- Closes the top of a hollow column, hangs a hand-turned lead screw and houses its lock.
- Datum: the column's top face on the screw's axis; x to the column's back, z up.
- Column: 85 x 130 mm outside, M6 threads at (35, ±55) and (-12, ±57), 4 mm pins 6 mm proud at (36.5, ±45).
- Room inside: x -39.5 to 28.5, y ±51, down to z -18, where rails end.
- Screw: 12 x 28 x 8 mm bearing, held by a ring with three M3 screws on a 37 mm circle.
- Lock: a floating collar, 34 mm across and 12 high, centred at z -7.5; its M6 stud enters from the back.
- A front cover is held at y ±35, z -7.5, by M3 screws.
- A slider stops against the cap from below.
- Load: 100 N hanging, 200 N pushed down by hand.
- 30 needed yearly.

Bearing and lock both need depth, but only 18 mm is free inside the column. The cap is therefore a 12 mm flange with a 15 mm spigot, milled from 6061 plate.

The 27 mm total divides into a bearing seat 7.9 mm deep, a 5.1 mm web and a collar room 14 mm deep. The bearing stands 0.1 mm proud, so the ring clamps it. The web's 22 mm bore leaves a 3 mm shoulder to carry the load.

The collar room is 35 mm across, so the 34 mm collar floats. The lock's force closes within the collar and doesn't push on the bearing. A 6.6 mm hole passes the stud.

The spigot clears the column by 0.5 mm at the back and 1.5 mm at each side. Pins, not the spigot, locate the cap. The spigot's underside is the slider's upper stop.

The part in CadQuery (millimetres):

```python
"""Column cap."""

import math
import cadquery as cq

PITCH = {3: 0.5, 4: 0.7, 5: 0.8, 6: 1.0, 8: 1.25, 16: 2.0}
CLEAR = {3: 3.4, 4: 4.5, 5: 5.5, 6: 6.6, 8: 9}
SPOT = {3: 6, 4: 8, 5: 10, 6: 11, 8: 15}
LEAD_IN = 0.5
PIN_SLIP = 4.02
PIN_ROOM = 6.5
PIN_SLOT = 2
COLUMN_D = 85
COLUMN_W = 130
COLUMN_BACK = 14
COVER_T = 3
COLUMN_PORTS = [(x, s * y) for x, y in ((35, 55), (-12, 57)) for s in (-1, 1)]
COLUMN_PINS = [(36.5, -45), (36.5, 45)]
COVER_SCREW_SPAN = 70
CAP_T = 12
SPIGOT_H = 15
SPIGOT_W = 99
TOP_BEARING = (12, 28, 8)
CAP_BORE = 22
COLLAR_ROOM = (35, 14)
RETAINER_PCD = 37


def circle(pcd, count=4, start=45):
    return [(pcd / 2 * math.cos(a), pcd / 2 * math.sin(a)) for a in (math.radians(start + 360 * k / count) for k in range(count))]


def drilled(body, plane, points, d, depth):
    return body.cut(cq.Workplane(plane).pushPoints(points).circle(d / 2).extrude(-depth))


def tapped(body, plane, points, size, depth):
    """A blind thread, with the tap drill three pitches deeper."""
    body = drilled(body, plane, points, size, depth)
    return drilled(body, plane, points, round(size - PITCH[size], 1), depth + 3 * PITCH[size])


def reamed(point, d, depth):
    """A blind pin hole with its lead-in; the drill goes deeper than the reamer."""
    drill = round(d - 0.2, 1)
    return (
        cq.Workplane("XZ", origin=(*point, 0))
        .polyline([
            (0, 0),
            (d / 2 + LEAD_IN, 0),
            (d / 2, LEAD_IN),
            (d / 2, depth),
            (drill / 2, depth),
            (drill / 2, depth + 2.5),
            (0, depth + 2.5),
        ])
        .close()
        .revolve(360, (0, 0), (0, 1))
    )


COVER_SCREWS = [(s * COVER_SCREW_SPAN / 2, 0) for s in (-1, 1)]
RETAINER_SCREWS = circle(RETAINER_PCD, 3, 60)
SPIGOT_X = (-COLUMN_D / 2 + COVER_T, COLUMN_D / 2 - COLUMN_BACK - 0.5)

TOP = cq.Plane(origin=(0, 0, CAP_T), xDir=(1, 0, 0), normal=(0, 0, 1))
SPIGOT_LEFT = cq.Plane(origin=(SPIGOT_X[0], 0, -SPIGOT_H / 2), xDir=(0, 1, 0), normal=(-1, 0, 0))
SPIGOT_RIGHT = cq.Plane(origin=(SPIGOT_X[1], 0, -SPIGOT_H / 2), xDir=(0, 1, 0), normal=(1, 0, 0))

spigot = (
    cq.Workplane("XY")
    .center(sum(SPIGOT_X) / 2, 0)
    .rect(SPIGOT_X[1] - SPIGOT_X[0], SPIGOT_W)
    .extrude(-SPIGOT_H)
    .edges("|Z")
    .fillet(5)
)

cap = (
    cq.Workplane("XY")
    .rect(COLUMN_D, COLUMN_W)
    .extrude(CAP_T)
    .edges("|Z").edges(">X").fillet(4)
    .edges("|Z").edges("<X").fillet(1.5)
    .union(spigot)
)

seat_r = TOP_BEARING[1] / 2
seat_z = CAP_T - (TOP_BEARING[2] - 0.1)  # the retainer clamps the outer ring
collar_r = COLLAR_ROOM[0] / 2
collar_z = COLLAR_ROOM[1] - SPIGOT_H
bore = (
    cq.Workplane("XZ")
    .polyline([
        (0, -SPIGOT_H),
        (collar_r + LEAD_IN, -SPIGOT_H),
        (collar_r, -SPIGOT_H + LEAD_IN),
        (collar_r, collar_z),
        (CAP_BORE / 2, collar_z),
        (CAP_BORE / 2, seat_z),
        (seat_r, seat_z),
        (seat_r, CAP_T - LEAD_IN),
        (seat_r + LEAD_IN, CAP_T),
        (0, CAP_T),
    ])
    .close()
    .revolve(360, (0, 0), (0, 1))
)
cap = cap.cut(bore)

# The first pin locates in a round hole; the second only clocks, in a slot.
pin_slot = (
    cq.Workplane("XY")
    .pushPoints(COLUMN_PINS[1:])
    .slot2D(PIN_SLOT + PIN_SLIP, PIN_SLIP, 90)
    .extrude(PIN_ROOM)
)
cap = cap.cut(reamed(COLUMN_PINS[0], PIN_SLIP, PIN_ROOM)).cut(pin_slot)

cap = drilled(cap, TOP, COLUMN_PORTS, CLEAR[6], CAP_T)
cap = drilled(cap, TOP, COLUMN_PORTS, SPOT[6], 6.5)
cap = tapped(cap, TOP, RETAINER_SCREWS, 3, 7.5)
cap = tapped(cap, SPIGOT_LEFT, COVER_SCREWS, 3, 8)
cap = drilled(cap, SPIGOT_RIGHT, [(0, 0)], CLEAR[6], SPIGOT_X[1])

result = cap
```
